A stainless trapezoidal screw, 6 mm with a 1.5 mm lead and 15 degree flanks, must push a spring upward with 123 N through this part, which travels without turning inside a steel cup; 1,500 are needed a year. From its lower face on the screw's axis, the spring stands at height 1.4, 12.6 mm outside and 8.6 mm inside, the cup's bore is 13 mm, and the cup has two opposite slots 5 mm wide through walls that end 7.5 mm from the axis, with levers passing at 7.6 mm. A snap ring with an 11 mm bore holds it from below, and 9.5 mm of height is free under the cup's roof; it runs in grease, for 2 million grips.

This part slides under load on stainless steel, so it is the one meant to wear: phosphor bronze, turned and threaded from bar, then milled on the flange.

A flange of 12.7 x 1.4 mm carries the spring and rests on the snap ring. A sleeve of 8.3 mm rises inside the spring and centres it with 0.15 mm all round. The whole is 7 mm high, which leaves about 4.3 turns of thread behind the chamfered mouth. The pressure on the flanks is then 123 / (4.3 × 12.4) = 2.3 MPa, which is low for greased bronze. Whether it lasts 2 million grips has to be tested.

Two lugs, 4.8 mm wide and 14.6 mm across, stand in the cup's slots and take the screw's torque. They end 0.2 mm inside the cup's flats, clear of the levers. Their roots are relieved so that the slots' edges do not foul the corners.

The part in CadQuery (millimetres):

```python
"""Nut. Its sleeve centres the spring, which stands on its flange."""

import math
import cadquery as cq

EDGE = 0.3  # broken edges
RESERVE = 0.5  # gap between the cup at its lowest working place and a rubber buffer under it
SUMP_Z, SUMP_D = 34.3, 21  # recess under the cup: floor, diameter; names in _Z are heights in the whole machine, and here only set where the thread starts
BUFFER = (13, SUMP_D - 0.4, 1)  # bore, outside, thickness
SNAP_LAND = 0.8
SNAP_RING = (11, 13.6, 0.8)
NUT_D, NUT_H, NUT_FLANGE, NUT_MOUTH = 8.3, 7, (12.7, 1.4), 0.6
NUT_LUG = (4.8, 14.6)
LUG_RELIEF = 1.05
SLIDER_Z = SUMP_Z + BUFFER[2] + RESERVE
NUT_Z = SLIDER_Z + SNAP_LAND + SNAP_RING[2]
LEAD = 1.5
SCREW_Z = 36.2
SCREW_D = 6
FLANK, THREAD_CLEAR, BACKLASH = 15, 0.1, 0.08  # trapezoidal thread
PITCH_D = SCREW_D - LEAD / 2
NUT_PHASE = (SCREW_Z + LEAD / 2 - NUT_Z) % LEAD  # its groove faces the screw's ridge
SIDES = (1, -1)


def corners(x, y):
    return [(i * x, j * y) for i in SIDES for j in SIDES]


def nut_outline():
    """The flange with its two lugs, whose roots are relieved for the edges of the cup's slots."""
    x = NUT_LUG[0] / 2
    return (
        cq.Sketch()
        .rect(*NUT_LUG)
        .vertices()
        .fillet(EDGE)
        .reset()
        .circle(NUT_FLANGE[0] / 2)
        .clean()
        .push(corners(x + LUG_RELIEF, math.sqrt((NUT_FLANGE[0] / 2) ** 2 - x ** 2)))
        .circle(LUG_RELIEF, mode="s")
        .reset()
    )


def groove_width(d, inside):
    """Of the thread's groove at diameter d, in the screw or the nut; the backlash comes off the screw."""
    slope = (d - PITCH_D) * math.tan(math.radians(FLANK))
    return LEAD / 2 - slope if inside else LEAD / 2 + slope + BACKLASH


def thread_turn(d_root, d_open, inside):
    """One right-hand turn of the groove, from +x at z = 0."""
    low, high = sorted((d_root, d_open))
    points = [(d / 2, s * groove_width(d, inside) / 2) for d, s in ((low, -1), (high, -1), (high, 1), (low, 1))]
    helix = cq.Wire.makeHelix(LEAD, LEAD, PITCH_D / 2)
    return cq.Workplane("XZ").polyline(points).close().sweep(cq.Workplane(obj=helix), isFrenet=True)


turn = thread_turn(SCREW_D + 2 * THREAD_CLEAR, SCREW_D - LEAD - 0.2, True)
nut = (
    cq.Workplane("XY")
    .circle(NUT_D / 2)
    .extrude(NUT_H)
    .faces(">Z")
    .edges()
    .chamfer(EDGE)
    .union(cq.Workplane("XY").placeSketch(nut_outline()).extrude(NUT_FLANGE[1]))
    .faces(">Z")
    .workplane(origin=(0, 0, NUT_H))
    .cskHole(SCREW_D - LEAD, SCREW_D - LEAD + 2 * NUT_MOUTH, 90)
)
for k in range(-1, round(NUT_H / LEAD) + 1):
    nut = nut.cut(turn.translate((0, 0, NUT_PHASE + k * LEAD)))

result = nut
```
